- Carries a mobile robot's electronics above its batteries, and lifts out as one unit.
- Datum: hull centre; x across, y along.
- Passes a deck opening of 320 × 554 centred at y = -48.
- Rests on four rubber dampers, 20 across with M5 threads on top, at (±95, ±185).
- Eleven boxed units, 5.3 kg together, stand within that opening's outline on lugs with 34 M4 screws, placed by the wiring layout.
- A circuit board centred at (92, -108) stands on eight M3 spacers.
- A 60 mm fan at (50, 178), screws 50 apart, blows down onto the batteries.
- One M4 earth stud at (128, 196).
- Nothing may need a spanner from below: there is no access once the tray is in.
- Rough ground, constant shaking. 10 a year.

No access from below rules out loose nuts, so every thread is in the sheet itself. At 4 mm, an M4 gets nearly six turns. There are 39 of them, with the fan's and the earth stud's, and eight M3 for the board.

The tray is 316 × 540, which leaves 2 at each side and 7 at each end of the opening. Flat sheet of that length would flutter on four soft dampers, so both long edges are folded up, 16 above the floor. The short ends stay open for cables. 5052-H32 folds at an inner radius of 4 without cracking.

The blank is laser-cut, folded, then drilled and tapped. The fan blows through a 57 mm hole. The dampers' screws go in from above through 5.5 holes, so once the leads are off, four screws free the whole tray. It stays unpainted, and the earth stud finds bare metal.

The part in CadQuery (millimetres):

```python
"""Tray."""

import cadquery as cq

CLEARANCE = {2.5: 2.9, 3: 3.4, 4: 4.5, 5: 5.5, 6: 6.6, 8: 9, 10: 11}
HATCH_Y = -48
FUSE_Y = 100
BAR_X = 95
DAMPER_Y = 185
TRAY, TRAY_Y, TRAY_T = (316, 540, 16), HATCH_Y, 4
BOARD_AT = (92, -108)
BOARD_SCREWS = [(x, y) for x in (-47, 47) for y in (-55, 55)] + [(-30, 0), (3, 42), (12, -40), (47, -4)]
UNITS = {
    "Radio": dict(size=(100, 70, 28), at=(-80, -278)),
    "Network switch": dict(size=(110, 70, 26), at=(70, -278)),
    "Safety relay": dict(size=(110, 40, 44), at=(-72, -216)),
    "Stop receiver": dict(size=(80, 40, 28), at=(70, -216)),
    "Computer": dict(size=(140, 110, 42), at=(-64, -108)),
    "Charger": dict(size=(180, 100, 48), at=(-46, 15)),
    "Converter": dict(size=(56, 96, 30), at=(106, 15)),
    "Main fuse": dict(size=(60, 34, 24), at=(-108, FUSE_Y)),
    "Contactor": dict(size=(56, 56, 42), at=(-22, FUSE_Y)),
    "Second contactor": dict(size=(56, 56, 42), at=(-36, 176)),
    "Bus block": dict(size=(100, 64, 22), at=(86, FUSE_Y)),
}
FAN, FAN_AT, FAN_PITCH = (60, 25), (50, 178), 50  # blows down through the tray, over the batteries and back along the walls
TRAY_EARTH = (128, 196)
LUG = 7  # a unit's screws stand this far beyond its ends
BEND = 4  # inside radius


def lugs(size):
    x, y = size[0] / 2 + LUG, size[1] / 2 - 10
    return [(u, v) for u in (-x, x) for v in ((-y, y) if size[1] > 60 else (0,))]


def shifted(points, at):
    return [(at[0] + x, at[1] + y) for x, y in points]


DAMPERS = [(x, y) for x in (-BAR_X, BAR_X) for y in (-DAMPER_Y, DAMPER_Y)]
FAN_SCREWS = [(x * FAN_PITCH / 2, y * FAN_PITCH / 2) for x in (-1, 1) for y in (-1, 1)]
UNIT_SCREWS = [p for unit in UNITS.values() for p in shifted(lugs(unit["size"]), unit["at"])]

# Sheet bent up along both sides, its floor's top at z = 0
inside = (
    cq.Workplane("XY", origin=(0, TRAY_Y, 0))
    .box(TRAY[0] - 2 * TRAY_T, TRAY[1], TRAY[2], centered=(True, True, False))
    .edges("|Y and <Z")
    .fillet(BEND)
)
tray = (
    cq.Workplane("XY", origin=(0, TRAY_Y, -TRAY_T))
    .box(TRAY[0], TRAY[1], TRAY[2] + TRAY_T, centered=(True, True, False))
    .edges("|Y and <Z")
    .fillet(BEND + TRAY_T)
    .cut(inside)
)

# Holes through the floor: dampers, fan, M4 threads, M3 threads
result = (
    tray.copyWorkplane(cq.Workplane("XY"))
    .pushPoints(DAMPERS)
    .hole(CLEARANCE[5])
    .pushPoints([FAN_AT])
    .hole(FAN[0] - 3)
    .pushPoints([TRAY_EARTH, *shifted(FAN_SCREWS, FAN_AT), *UNIT_SCREWS])
    .hole(4)
    .pushPoints(shifted(BOARD_SCREWS, BOARD_AT))
    .hole(3)
)
```
